Shell of a palm-sized toy school bus, yellow with a bonnet; 200,000 a year. Millimetres: x from the middle, y rearward from the rear axle, z from the paper.

- Stands on two chassis towers at x 0: y −52.8, z 15.6 and y 8.1, z 18. Tapping screws 1.7 × 5 come up through their 1.1 thick tops.
- Clears rear wheels ø15 (y 0, z 7.5, x 15.2 to 23) and front wheels ø16.4 (y −46.7, z 8.2, x 14.2 to 20).
- Keeps the ø1.5 front axle down in its open slots.
- Lets a battery tray, 27.6 × 15.8 at y −4.5, rise past z 25.1, and closes the works off around it.
- Carries a roof at z 34.8 that slides forward 5 to close. Its hooks, at x ±8.5, catch an edge at y −40, z 25.1. Its rear ears span 9. An M2 screw with a ø4 clip on its neck enters at z 30.6.
- Takes window film 0.3 thick.
- Takes a glued grille, 16.2 × 6.4 at z 16, with ø1.8 pegs at x ±5, and two glued headlamps with ø1.8 pegs at x ±11.3, z 17.7.
- Meets the top of the chassis' bumper at z 10.3, under the nose.
- Shows the polarity of the cells: two stacks at x ±6.55, plus forward.
- Roof loads: 50 N down, 90 N up.

A coloured, detailed shell at 200,000 a year suits injection-moulded ABS, with 1.2 mm walls and no paint. Window recesses, arches and nose details face four ways, so four slides form the outside.

A deck at z 25.1, also 1.2 mm thick, does three jobs. It separates cells from works, frames the tray with 0.2 mm play, and gives the roof's hooks their edge. Slots behind that edge let the hooks drop in before they slide forward. At the back, the wall is notched for the roof's ears, and a pocket holds the M2 nut.

Two ø3.6 bosses, one under the bonnet and one under the deck, stand on the chassis towers. Their 1.35 mm pilots take the 3.9 mm of screw that passes the tower tops. Two ribs end 0.1 mm above the front axle, so it needs no clips of its own.

The arch openings have a 9.5 mm radius about z 7.7. That leaves 0.8 mm above the front wheels and 2.2 mm above the rear ones.

The model, in build123d:

```python
"""Body."""

import functools
import math
from build123d import *

RIB_DRAFT = 0.6  # degrees on ribs, bosses and deep walls
WALL = 1.2  # body and roof
THIN = 1.1  # walls around the nut's pocket
LEAD_IN = 0.3
PLAY = 0.2
SIDES = (1, -1)  # left, right
WHEELBASE = 46.7
FRONT_D = 16.4
FRONT_SLOT = 1.7
FRONT_Z = FRONT_D / 2
CAB_HALF, CAB_FRONT, CAB_REAR, CAB_CORNER = 16, -43.3, 12.3, 1.1
SKIRT, EAVE = 6, 34.8
NOSE, NOSE_EDGE, COWL_BLEND = -60, 1.0, 1.0
BONNET = [(NOSE, 15.1, 14.0, 20.9, 21.8, 2.6), (-51.5, 15.4, 14.1, 22.4, 24.4, 3.4), (-42.6, 15.7, 14.3, 23.5, 26.2, 4.2)]
ARCH_Z, ARCH_R, ARCH_ROOT, ARCH_LEAN, ARCH_EDGE, ARCH_BLEND = 7.7, 9.5, 13.5, 5, 0.8, 0.5
ARCHES = [(0, 11.9, 18.8), (-WHEELBASE, 11.5, 18.1)]  # y, outer radius at the root, x of the lip
SILL_OUT, SILL_TOP, SILL_EDGE = 17.3, 8.5, 0.8
FILM = 0.3  # panes
PANE, PANE_PITCH, PANE_FIRST, PANE_Z, PANES = (9.1, 7.5), 10.25, -36.1, 28.8, 5
REAR_PANE_X = 9.9
SCREEN, SCREEN_X, SCREEN_Z = (12.5, 4.8), 7.45, 30.1
PANE_CORNER, PANE_GAP, GRILLE_GAP = 0.5, 0.2, 0.1
GRILLE = (16.2, 6.4)
GRILLE_Z = 16
GRILLE_SUNK = 0.5
GRILLE_FRAME, GRILLE_PROUD = 0.6, 0.3
LAMP_X = 11.3
LAMP_Z = 17.7
TRIM_PEG = 1.8
GRILLE_PEG_X = 5
GLUE_GAP = 0.06
DECK = 25.1  # underside of the deck that closes the works off from the cells
KEEPER_X, KEEPER = 8, (3, 1.1)  # ribs that close the front axle's slots
SIGN, SIGN_HIGH, SIGN_OFF = (4, 0.9), 0.3, 3.2  # plus and minus on the deck, at the ends of each well
ROOF_OVER, BROW, ROOF_TOP, ROOF_CROWN = 0.3, 0.8, 40.7, 2.7
ROOF_LEAN = 0.7
ROOF_SHOULDER = 3.4
ROOF_DROP, ROOF_DROP_RUN = 0.7, 6  # the crown falls toward the brow
HOOK_X = 8.5
HOOK_Y = -41.8
HOOK = (6, 6.5)
HOOK_BITE = 1.8
ROOF_SLIDE = 5  # it draws the screw's tip clear of the body
TAB_HALF, TAB_FRONT, TAB_EAR, ROOF_SCREW_Z = 3.3, 9.5, (1.2, 2.4), 30.6
TAP_PILOT = 1.35
BOSS_D = 3.6
M2_HEAD_HIGH = 1.6
M2_CLEAR = 2.2
NUT_FLATS, NUT_HIGH = 4, 1.6  # ISO 4032
NECK_LONG = 3.8
CLIP_D = 4
CLIP_THICK = 0.4
ROOF_SCREW_Y = CAB_REAR - M2_HEAD_HIGH
NUT_Y = ROOF_SCREW_Y - NECK_LONG
TOWERS = [(-52.8, 15.6), (8.1, 18)]  # y and top of the two towers that the body is screwed to
BUMPER_TOP = 10.3
TUB_HALF = 11.8
CELL_HIGH = 5.4
CELL_WELL = 11.9
CELLS_Y, DIVIDER, CONTACT_ROOM = -4.5, 1.2, 1.2
CELL_X = (CELL_WELL + DIVIDER) / 2
BAY_HALF, BAY_LONG = CELL_WELL + DIVIDER / 2, 2 * (CELL_HIGH + CONTACT_ROOM)
TRAY_WALL = 1.3


def drafted(plan, z0, z1, angle=RIB_DRAFT):
    """A plan at z0, raised or sunk to z1; it narrows on the way, or widens if the angle is negative."""
    with BuildPart() as prism:
        with BuildSketch(Plane.XY.offset(z0)):
            add(plan)
        extrude(amount=z1 - z0)
        if angle:
            draft(prism.faces() - prism.faces().filter_by(Axis.Z), Plane((0, 0, z0), z_dir=(0, 0, z1 - z0)), angle)
    return prism.part


def block(x0, x1, y0, y1, z0, z1, angle=RIB_DRAFT, corner=0):
    """A drafted rib or pocket."""
    with BuildSketch() as plan:
        with Locations(((x0 + x1) / 2, (y0 + y1) / 2)):
            Rectangle(abs(x1 - x0), abs(y1 - y0))
        if corner:
            fillet(plan.vertices(), corner)
    return drafted(plan.sketch, z0, z1, angle)


def post(x, y, d, z0, z1, angle=RIB_DRAFT, tip=0, mouth=0):
    """A drafted boss, peg or core pin, d across at z0, with a chamfered tip or a flared mouth."""
    way, r = math.copysign(1, z1 - z0), d / 2
    end = r - abs(z1 - z0) * math.tan(math.radians(angle))
    start = [(r + mouth, z0), (r, z0 + way * mouth)] if mouth else [(r, z0)]
    finish = [(end, z1 - way * tip), (end - tip, z1)] if tip else [(end, z1)]
    return Pos(x, y) * turned([(0, z0), *start, *finish, (0, z1)])


def turned(outline, rounds=()):
    """A solid of revolution about z from (r, z) corners; rounds: (corner, radius)."""
    with BuildPart() as solid:
        with BuildSketch(Plane.XZ) as section:
            with BuildLine():
                Polyline(*outline, close=True)
            make_face()
            for corner, radius in rounds:
                fillet(section.vertices().sort_by_distance(corner)[0], radius)
        revolve(axis=Axis.Z)
    return solid.part


def bore_y(x, z, d, y0, y1):
    return Solid.make_cylinder(d / 2, y1 - y0, Plane((x, y0, z), z_dir=(0, 1, 0)))


def pair(*shapes):
    """The shapes on the left, and their mirror images on the right."""
    return [*shapes, *(shape.mirror(Plane.YZ) for shape in shapes)]


def across(y):
    """The plane across the bus at y; it faces forward."""
    return Plane((0, y, 0), x_dir=(1, 0, 0), z_dir=(0, -1, 0))


def crowned(y, half, foot, shoulder_half, shoulder, crown, radius, inset=0):
    """A section of bonnet or roof: leaning sides, round shoulders and an arched top."""
    half, shoulder_half, shoulder, crown = half - inset, shoulder_half - inset, shoulder - inset * 0.9, crown - inset
    with BuildSketch(across(y)) as section:
        with BuildLine():
            Polyline((-shoulder_half, shoulder), (-half, foot), (half, foot), (shoulder_half, shoulder))
            ThreePointArc((shoulder_half, shoulder), (0, crown), (-shoulder_half, shoulder))
        make_face()
        fillet(section.vertices().group_by(Axis.Y)[-1], radius - inset)
    return section.sketch


def cabin(inset, z0, z1, angle=0):
    return block(inset - CAB_HALF, CAB_HALF - inset, CAB_FRONT + inset, CAB_REAR - inset, z0, z1, angle, max(CAB_CORNER - inset, 0.4))


def bonnet(inset=0):
    """The bonnet, or with an inset the room in it, which runs on into the cabin."""
    shifts = (inset, inset, 1.5 * inset)
    with BuildPart() as shell:
        loft([crowned(y + shift, half, SKIRT - inset, *rest, inset * 1.08) for (y, half, *rest), shift in zip(BONNET, shifts)])
        if inset:
            add(block(-CAB_HALF, CAB_HALF, NOSE + inset + 0.05, 0, SKIRT - inset, EAVE), mode=Mode.INTERSECT)
        else:
            fillet(shell.faces().sort_by(Axis.Y)[0].edges().filter_by(lambda e: e.center().Z > SKIRT + 1), NOSE_EDGE)
    return shell.part


def arch(y, radius, x0, x1, lean=0, edge=0):
    """A wheel arch or its opening: a half round on straight legs."""
    with BuildPart() as shape:
        with BuildSketch(Plane.YZ.offset(x0)):
            with Locations((y, ARCH_Z - radius)):
                SlotCenterToCenter(2 * radius, 2 * radius, rotation=90)
        extrude(amount=x1 - x0, taper=lean)
        if edge:
            fillet(shape.faces().sort_by(Axis.X)[-1].edges(), edge)
        split(bisect_by=Plane.XY.offset(SKIRT if edge else SKIRT - 1))
    return shape.part


def roof_section(y, inset=0, foot=EAVE):
    half, front = CAB_HALF + ROOF_OVER, CAB_FRONT - BROW
    top = ROOF_TOP - ROOF_DROP * max(1 - (y - front) / ROOF_DROP_RUN, 0) ** 2
    return crowned(y, half, foot, half - ROOF_LEAN, top - ROOF_CROWN, top, ROOF_SHOULDER, inset)


def pane_places():
    """Where the side and rear panes lie: on the floor of their recesses, facing out."""
    sides = [Plane((s * (CAB_HALF - FILM), PANE_FIRST + k * PANE_PITCH, PANE_Z), x_dir=(0, s, 0), z_dir=(s, 0, 0)) for s in SIDES for k in range(PANES)]
    rear = [Plane((s * REAR_PANE_X, CAB_REAR - FILM, PANE_Z), x_dir=(-1, 0, 0), z_dir=(0, 1, 0)) for s in SIDES]
    return [plane.location for plane in sides + rear]


def facing_front(x, y, z):
    return Location((x, y, z), (90, 0, 0))


def screen_places():
    return [facing_front(s * SCREEN_X, CAB_FRONT + FILM, SCREEN_Z) for s in SIDES]


def panel(size, thick, gap=0):
    """A flat piece with round corners, or with a gap its recess."""
    with BuildPart() as flat:
        with BuildSketch():
            RectangleRounded(size[0] + 2 * gap, size[1] + 2 * gap, PANE_CORNER + gap)
        extrude(amount=thick)
    return flat.part


def tab_ears(y0, y1, play=0):
    """The foot of the roof's tab, whose ears slide under the rear wall; with play, the room for it."""
    half, foot = TAB_HALF + TAB_EAR[0] + play, DECK + WALL + PLAY
    return block(-half, half, y0, y1, foot - play, foot + TAB_EAR[1] + play, 0)


def roof_screw_way(y0, y1):
    """Through the nut's block, from the back: a recess for the clip, a funnel and the screw's hole."""
    r, recess, floor = M2_CLEAR / 2, CLIP_D / 2 + 2 * PLAY, TAB_FRONT - CLIP_THICK - PLAY
    return rearward(0, 0, ROOF_SCREW_Z) * turned([(0, y0), (r, y0), (r, floor - 2 * LEAD_IN), (r + 2 * LEAD_IN, floor), (recess, floor), (recess, y1), (0, y1)])


@functools.cache
def make_body():
    deck_top = DECK + WALL
    with BuildPart() as body:
        # The bonnet blends into the cabin, and is cut back over the bumper
        add([bonnet(), cabin(0, SKIRT, EAVE)])
        fillet(body.edges(Select.NEW), COWL_BLEND)
        add(block(-CAB_HALF, CAB_HALF, NOSE - 1, -WHEELBASE - ARCH_R - 0.8, 0, BUMPER_TOP, 0), mode=Mode.SUBTRACT)
        # Arches, blended into the sides, and the sills between them
        for y, radius, lip in ARCHES:
            add(pair(arch(y, radius, ARCH_ROOT, lip, ARCH_LEAN, ARCH_EDGE)))
            fillet(body.edges(Select.NEW).filter_by(lambda e: abs(e.center().X) > ARCH_ROOT + 0.1 and abs(e.center().Z - BUMPER_TOP) > 0.01), ARCH_BLEND)
        with BuildSketch(across(-ARCH_R)) as sill:
            with BuildLine():
                Polyline((CAB_HALF - 0.5, SKIRT), (SILL_OUT, SKIRT), (SILL_OUT, SILL_TOP - 0.4), (CAB_HALF - 0.5, SILL_TOP), close=True)
            make_face()
            fillet(sill.vertices().group_by(Axis.X)[-1].sort_by(Axis.Y)[-1], SILL_EDGE)
            mirror(about=Plane.YZ)
        extrude(amount=WHEELBASE - 2 * ARCH_R)
        # The windscreen wall rises into the arch of the brow
        with BuildPart():
            extrude(roof_section(CAB_FRONT - BROW, WALL + 0.1, EAVE - WALL), BROW + WALL, dir=(0, 1, 0))
            add(cabin(0, EAVE - 1, ROOF_TOP), mode=Mode.INTERSECT)
        # Rooms under and over the deck
        add([cabin(WALL, SKIRT, DECK, RIB_DRAFT), bonnet(WALL), cabin(WALL, ROOF_TOP, deck_top, RIB_DRAFT)], mode=Mode.SUBTRACT)
        for y, _, lip in ARCHES:
            add(pair(arch(y, ARCH_R, TUB_HALF, lip + 1)), mode=Mode.SUBTRACT)
        # Recesses for the panes
        add([place * panel(PANE, 2 * FILM, PANE_GAP) for place in pane_places()], mode=Mode.SUBTRACT)
        add([place * panel(SCREEN, 2 * FILM, PANE_GAP) for place in screen_places()], mode=Mode.SUBTRACT)
        # Grille frame, and the seats of grille and headlamps
        add(facing_front(0, NOSE + 0.1, GRILLE_Z) * panel(GRILLE, GRILLE_PROUD + 0.1, GRILLE_FRAME))
        add(facing_front(0, NOSE + GRILLE_SUNK, GRILLE_Z) * panel(GRILLE, 2, GRILLE_GAP), mode=Mode.SUBTRACT)
        for x, z in ((GRILLE_PEG_X, GRILLE_Z), (LAMP_X, LAMP_Z)):
            add(pair(bore_y(x, z, TRIM_PEG + GLUE_GAP, NOSE - 1, NOSE + 2)), mode=Mode.SUBTRACT)
        # Screw bosses and axle keepers
        (front_y, front_z), (rear_y, rear_z) = TOWERS
        with BuildPart():
            add(post(0, front_y, BOSS_D, front_z, DECK, -RIB_DRAFT))
            add(pair(block(KEEPER_X - KEEPER[1] / 2, KEEPER_X + KEEPER[1] / 2, -WHEELBASE - KEEPER[0] / 2, -WHEELBASE + KEEPER[0] / 2, FRONT_Z + FRONT_SLOT / 2, DECK, -RIB_DRAFT)))
            add(bonnet(WALL / 2), mode=Mode.INTERSECT)
        add(post(0, rear_y, BOSS_D, rear_z, DECK + 0.5, -RIB_DRAFT))
        for y, z in TOWERS:
            add(post(0, y, TAP_PILOT, z, z + 6.5, 0, mouth=LEAD_IN), mode=Mode.SUBTRACT)
        # Openings in the deck for the cell tray and the roof's hooks
        half, long = BAY_HALF + TRAY_WALL + PLAY, BAY_LONG / 2 + TRAY_WALL + PLAY
        add(block(-half, half, CELLS_Y - long, CELLS_Y + long, DECK - 1, deck_top + 1, 0, 0.5), mode=Mode.SUBTRACT)
        slot = HOOK[0] / 2
        add(pair(block(HOOK_X - slot, HOOK_X + slot, HOOK_Y + HOOK_BITE, HOOK_Y + HOOK[1] + ROOF_SLIDE + PLAY, DECK - 1, deck_top + 1, 0, 0.2)), mode=Mode.SUBTRACT)
        # Polarity signs: plus ahead of each well, minus behind it
        for way, turns in ((-1, (0, 90)), (1, (0,))):
            with BuildSketch(mode=Mode.PRIVATE) as sign:
                with Locations((CELL_X, CELLS_Y + way * (long + SIGN_OFF))):
                    for turn in turns:
                        Rectangle(*SIGN, rotation=turn)
            add(pair(drafted(sign.sketch, deck_top, deck_top + SIGN_HIGH, 10)))
        # Notch for the roof's tab and its ears, and the pocket of its nut
        add([block(-TAB_HALF - PLAY, TAB_HALF + PLAY, TAB_FRONT, CAB_REAR + 1, EAVE + 1, deck_top, RIB_DRAFT), tab_ears(TAB_FRONT, CAB_REAR + 1, PLAY)], mode=Mode.SUBTRACT)
        nut_half, nut_front, pocket_top = NUT_FLATS / 2 + 0.04, NUT_Y - NUT_HIGH - 0.15, ROOF_SCREW_Z + 3.2
        add(block(-nut_half - THIN, nut_half + THIN, nut_front - THIN, TAB_FRONT, deck_top, pocket_top))
        with BuildPart(mode=Mode.SUBTRACT):
            corner = nut_half / math.cos(math.radians(30))
            with BuildSketch(across(NUT_Y + 1)):
                Polygon((0, ROOF_SCREW_Z - corner), (2 * nut_half, ROOF_SCREW_Z), (2 * nut_half, pocket_top), (-2 * nut_half, pocket_top), (-2 * nut_half, ROOF_SCREW_Z), align=None)
            extrude(amount=NUT_HIGH + 2)
            add(block(-nut_half, nut_half, nut_front, NUT_Y, ROOF_SCREW_Z - corner - 0.1, pocket_top, -RIB_DRAFT), mode=Mode.INTERSECT)
        add(roof_screw_way(nut_front - THIN - 0.1, TAB_FRONT + 1), mode=Mode.SUBTRACT)
    return body.part


def rearward(x, y, z):
    """A piece's z runs toward the back of the bus, and its x down."""
    return Plane((x, y, z), x_dir=(0, 0, -1), z_dir=(0, 1, 0)).location


result = make_body()
```
